When a magnetic switch is replaced on a gripper, the new one should land at the old switching point without being set again. A small stop, fixed anywhere along the switch's slot, has to mark that place. The slot is round, 4.2 mm in diameter, with its axis 2.15 mm below the housing's face, and opens to that face through a mouth 3.3 mm wide. It can be entered from one end. The stop must not stand above the face or disturb the magnetic field, and it is fixed from outside with a 0.9 mm hex key at 0.1 N m. The only load is the push of a switch by hand. One goes into each gripper, 1,500 a year.

The mouth is narrower than the slot, so the stop can hold itself by spreading: a set screw through it presses on the slot's floor and lifts its shoulders against the lips. At 0.1 N m an M2 screw pushes with about 0.1 / (0.2 x 0.002) = 250 N.

That thread stays loaded for years. A plastic would creep and let go, and steel would draw the magnet's field, so I choose 7075-T6, anodised black.

The body is a 4 mm round, 7.6 mm long, with a neck 3.1 mm wide that fills the mouth with 0.1 mm to spare on each side. A radius of 1.3 mm joins neck and round, and it is this curve that meets the lips. The neck ends 1.95 mm above the round's centre, just under the housing's face when clamped. The section is milled on the end of a rod, which serves as a handle until the piece is cut off.

CAD program (CadQuery, mm):

```python
"""Slot stop. It lies along Y, with its neck up."""

from math import sqrt
import cadquery as cq

STOP_LENGTH = 7.6
STOP_D = 4
STOP_NECK = 3.1
STOP_TOP = 1.95
STOP_ROOT_R = 1.3  # at the neck's root
STOP_SCREW = 2
STOP_SCREW_OFFSET = 0.5

# centre of the root's arc, which touches both the neck and the round
root_x = STOP_NECK / 2 + STOP_ROOT_R
root_z = sqrt((STOP_D / 2 + STOP_ROOT_R) ** 2 - root_x**2)
ratio = STOP_D / 2 / (STOP_D / 2 + STOP_ROOT_R)
foot_x, foot_z = root_x * ratio, root_z * ratio

stop = (
    cq.Workplane("XZ")
    .moveTo(STOP_NECK / 2, STOP_TOP)
    .lineTo(STOP_NECK / 2, root_z)
    .tangentArcPoint((foot_x, foot_z), relative=False)
    .threePointArc((0, -STOP_D / 2), (-foot_x, foot_z))
    .tangentArcPoint((-STOP_NECK / 2, root_z), relative=False)
    .lineTo(-STOP_NECK / 2, STOP_TOP)
    .close()
    .extrude(STOP_LENGTH / 2, both=True)
    .faces(">Z")
    .workplane(origin=(0, STOP_SCREW_OFFSET, STOP_TOP))
    .hole(STOP_SCREW)
)

result = stop
```
